This cover slides from behind over the motor end of an air-cooled pump, encloses its mains wiring and leads air along motor fins 158 mm across, below which a foot and a terminal box hang. From the shaft axis at the seam: the front cover is 297 mm across, with M5 screws at 146.5 mm radius, 27.5° above and 32.5° below horizontal; M5 tray nuts sit at ±39, 147 down, behind a bracket face 306.5 back; a grille enters at 312 with three tabs at 105 to 108.5 mm radius; a 28 mm inlet pipe and a 13 mm post stand on top, 50 and 100 back, under a lid with 8 mm hooks at ±23.5, 33 and 86 back; mains units on the left, at least 125 down, reach 121 out and 214 back; and 4 mm keys reach lock screws 130 down, at ±87 from behind and 11 back from the right. Yearly need: 3,000.

At 3,000 a year a mould pays for this shape, and the mains wiring inside asks for a flame-retardant plastic: PC-ABS V0, with 3.5 mm walls.

The cover is a barrel on a straight skirt. Both narrow away from the seam, the barrel from 148.5 to 120.5 mm radius and the skirt by 0.55° a side, so the part leaves the mould along the shaft.

The barrel's wall is some 40 to 50 mm from the motor's fins, and air would pass them by. A tunnel of 168 mm bore inside the rear end holds it within 6 mm of them. The tunnel is open below, where foot and terminal box pass.

Two openings run out to the seam, so that the cover slides on past fitted parts: a 38 mm slot on top for pipe and post, notched for the lid's hooks, and a window on the left for the mains units. Slides in the mould form them. At the seam, 13 mm bosses have 6 mm holes for M5 inserts. Of eight low slots, 3.2 mm high, the upper six let some air out; the bracket, whose top edge is 140 mm below the shaft axis, covers nearly all of the lowest two.

CAD program (CadQuery, mm):

```python
"""Rear cowling. The origin is on the shaft axis at the seam, with y up and z to the rear.

Names in _Y and _Z, WINDOW_TOP and LABEL are places in the whole pump: there z is the height above the floor and y runs forward,
and the shaft axis and the seam lie at AXIS_Z and JOINT_Y.
"""

import math
import cadquery as cq

AXIS_Z, JOINT_Y = 170, 300
EYE_S = 100
MOTOR_FINS = 79
WALL = 3.5
BARREL = ((148.5, 0), (138.3, 180), (120.5, 312))
SKIRT_X = 119
SKIRT_LOW = 161
SKIRT_DRAFT = 0.55
SKIRT_R = 8
REAR_SKIRT = 310
BADGE_H, BADGE_LOW, BADGE_W, BADGE_L = 3, 12, 39, 150
LUG_R, LUG_ANGLES, LUG_D, CHANNEL_D = 146.5, (27.5, 152.5, 212.5, 327.5), 13, 9
MOUTH_R, WINDOW_Y, WINDOW_TOP, LABEL = 113.5, (60, 261), 52, (4, 146, 56, 88)  # LABEL: a shallow recess, the pump's y and z from and to
TUNNEL_R, TUNNEL_S, SPOKE_W, SPOKE_ANGLES = MOTOR_FINS + 5, 222, 16, (45, 135)  # leads the air through the motor's fins
COWL_SCREW_X = 39
COWL_SCREW_Z = 23
VENT_UP, VENT_PITCH, VENT_SLOTS, SPARE_HOLE, KNOCKOUT = -133, (34, 5.5), (2, 4), (96.5, -92), (-86, -106.5)
SLEEVE_R = 108.5
SLOT_X = 19
HOOK_X = 23.5
HOOK_W = 8
HOOK_S = (33, 86)
LOCK_X = 87
LOCK_Y = 289
LOCK_Z = 40


def polar(r, angle):
    return r * math.cos(math.radians(angle)), r * math.sin(math.radians(angle))


LUGS = [polar(LUG_R, a) for a in LUG_ANGLES]


def turned(*points):
    """An outline of (radius, z), revolved."""
    return cq.Workplane("XZ").polyline(points).close().revolve(360, (0, 0, 0), (0, 1, 0))


def pegs(d, z0, z1, places=((0, 0),), draft=0):
    """Round bosses or holes, d across at z0, narrowing by draft toward z1."""
    peg = turned((0, z0), (d / 2, z0), (d / 2 - abs(z1 - z0) * math.tan(math.radians(draft)), z1), (0, z1)).val()
    return cq.Workplane("XY").pushPoints(places).eachpoint(lambda loc: peg.moved(loc))


def oblong(x0, x1, y0, y1, z0, z1, r=0, draft=0):
    """A block with corners of radius r, extruded from z0 to z1, narrowing by draft on the way."""
    profile = cq.Sketch().rect(x1 - x0, y1 - y0)
    if r:
        profile = profile.vertices().fillet(r)
    body = cq.Workplane("XY").placeSketch(profile).extrude(abs(z1 - z0), taper=draft)
    if z1 < z0:
        body = body.rotate((0, 0, 0), (1, 0, 0), 180)
    return body.translate(((x0 + x1) / 2, (y0 + y1) / 2, z0))


def barrel(arc, inset=0):
    """The round body of a cowling, inset from its outer face."""
    (r0, _), (r1, z1), (r2, z2) = arc
    off = inset * math.hypot(1, (r0 - r2) / z2)
    return (
        cq.Workplane("XZ")
        .lineTo(r0 - off, 0)
        .threePointArc((r1 - off, z1), (r2 - off + inset * (r1 - r2) / (z2 - z1), z2 - inset))
        .lineTo(0, z2 - inset)
        .close()
        .revolve(360, (0, 0, 0), (0, 1, 0))
    )


def cowl_body(arc, skirt_l, edge_r, inset):
    """Barrel, skirt and a badge pad on each side; the room (inset > 0) is open below."""
    skirt = (
        oblong(inset - SKIRT_X, SKIRT_X - inset, -SKIRT_LOW - 3 * inset, 0, 0, skirt_l - inset, draft=SKIRT_DRAFT)
        .faces(">Z").edges("|Y").fillet(SKIRT_R - inset)
    )
    drum = barrel(arc, inset)
    if edge_r > inset:
        drum = drum.edges(">Z").fillet(edge_r - inset)
    badge = (
        cq.Workplane("YZ", origin=(-160, -BADGE_LOW, 0))
        .moveTo(-BADGE_W - 0.2, -10)
        .lineTo(BADGE_W + 0.2, -10)
        .lineTo(BADGE_W, 0)
        .threePointArc((35.5, 75), (27, 128))
        .threePointArc((17.5, 143.8), (0, BADGE_L))
        .threePointArc((-17.5, 143.8), (-27, 128))
        .threePointArc((-35.5, 75), (-BADGE_W, 0))
        .close()
    )
    if inset:
        badge = badge.offset2D(-inset)
    pads = barrel(arc, inset - BADGE_H).intersect(badge.extrude(320))
    return skirt.union(drum).union(pads)


def side_core(plane, surface, deep, x0, x1, y0, y1, r):
    """What a slide cuts, coming in against the plane's normal: it has the given size at surface, and goes deep beyond."""
    grow = (215 - surface) * math.tan(math.radians(1))
    core = oblong(x0 - grow, x1 + grow, y0 - grow, y1 + grow, 215, surface - deep, r + grow, 1)
    return cq.Workplane(obj=core.val().moved(plane.location))


def sector_below(half, z0, z1, draft, apex=0):
    x, y = polar(200, half - 90)
    return (
        cq.Workplane("XY", origin=(0, 0, z0))
        .polyline([(0, apex), (-x, y + apex), (x, y + apex)])
        .close()
        .extrude(z1 - z0, taper=draft)
    )


end, low = BARREL[2][1], LOCK_Z - AXIS_Z

outer = (
    cowl_body(BARREL, REAR_SKIRT, 1, 0)
    .union(pegs(LUG_D, 0, 32, LUGS, 0.6))
    .cut(pegs(CHANNEL_D - 1, 12, 170, LUGS, -0.55))
    .cut(turned((0, end), (MOUTH_R, end), (MOUTH_R - 0.3, end - 9), (TUNNEL_R + 0.8, end - 9), (TUNNEL_R, TUNNEL_S - 1), (0, TUNNEL_S - 1)))
)

slits = turned((SLEEVE_R - WALL - 0.4, end - 9), (SLEEVE_R + 0.3, end - 9), (SLEEVE_R + 0.2, end - 13), (SLEEVE_R - WALL - 0.3, end - 13))  # for the grille's tabs
slits = slits.cut(sector_below(44, end - 13, end - 9, 1.5))
for angle in SPOKE_ANGLES:
    spoke = oblong(95, 120, -SPOKE_W / 2, SPOKE_W / 2, end - 13, end - 9, draft=1.5)
    slits = slits.cut(spoke.rotate((0, 0, 0), (0, 0, 1), angle))
outer = outer.cut(slits)

holes = [(side * x, y) for side in (-1, 1) for x, y in ((LOCK_X, low), (COWL_SCREW_X, COWL_SCREW_Z - AXIS_Z), SPARE_HOLE)]
outer = outer.cut(pegs(6, REAR_SKIRT, REAR_SKIRT - 4, holes, 1)).cut(pegs(16, REAR_SKIRT, REAR_SKIRT - 0.6, [KNOCKOUT], 10))
for x in (-LOCK_X, LOCK_X):  # lock plaques
    outer = outer.cut(oblong(x - 9, x + 9, low - 21, low - 7, REAR_SKIRT, REAR_SKIRT - 0.4, 1.5, 10))
vent = oblong(-15.5, 15.5, VENT_UP - 1.6, VENT_UP + 1.6, REAR_SKIRT, REAR_SKIRT - 4, draft=2).val()  # low vent
outer = outer.cut(cq.Workplane("XY").rarray(*VENT_PITCH, *VENT_SLOTS).eachpoint(lambda loc: vent.moved(loc)))

room = (
    cowl_body(BARREL, REAR_SKIRT, 1, WALL)
    .cut(pegs(2 * MOUTH_R + 5, end, end - 12, draft=1.5))
    .cut(pegs(LUG_D + 0.4, 0, 200, LUGS, -0.55))
    .cut(pegs(2 * TUNNEL_R + 7, end - 12, TUNNEL_S, draft=0.6).cut(sector_below(38, TUNNEL_S, end - 12, 3, 6)))
    .union(pegs(6, 0, 12, LUGS))
)

keyhole = cq.Solid.makeCone(
    5.5 / 2, 5.5 / 2 + 100 * math.tan(math.radians(1)), 100,
    cq.Vector(105, low, JOINT_Y - LOCK_Y), cq.Vector(1, 0, 0),
)
left = cq.Plane(origin=(0, -AXIS_Z, JOINT_Y), xDir=(0, 1, 0), normal=(-1, 0, 0))
top = cq.Plane.named("ZX")
window = side_core(left, SKIRT_X, 14, 0, WINDOW_TOP, WINDOW_Y[0], JOINT_Y + 4, 2.5)  # open to the seam, so that the cowling slides off past the mains units
label = side_core(left, SKIRT_X, 4, *LABEL[2:], *LABEL[:2], 2).cut(
    oblong(0.3 - SKIRT_X, SKIRT_X - 0.3, -210, 10, 0, REAR_SKIRT, draft=SKIRT_DRAFT)
)
slot = side_core(top, 143, 12, -18, EYE_S + 16, -SLOT_X, SLOT_X, 16)  # under the lid, notched for its hooks
for s in HOOK_S:
    slot = slot.union(side_core(top, 143, 12, s - HOOK_W / 2, s + HOOK_W / 2, -HOOK_X, HOOK_X, 0.4))

result = outer.cut(room).cut(window).cut(label).cut(keyhole).cut(slot)
```
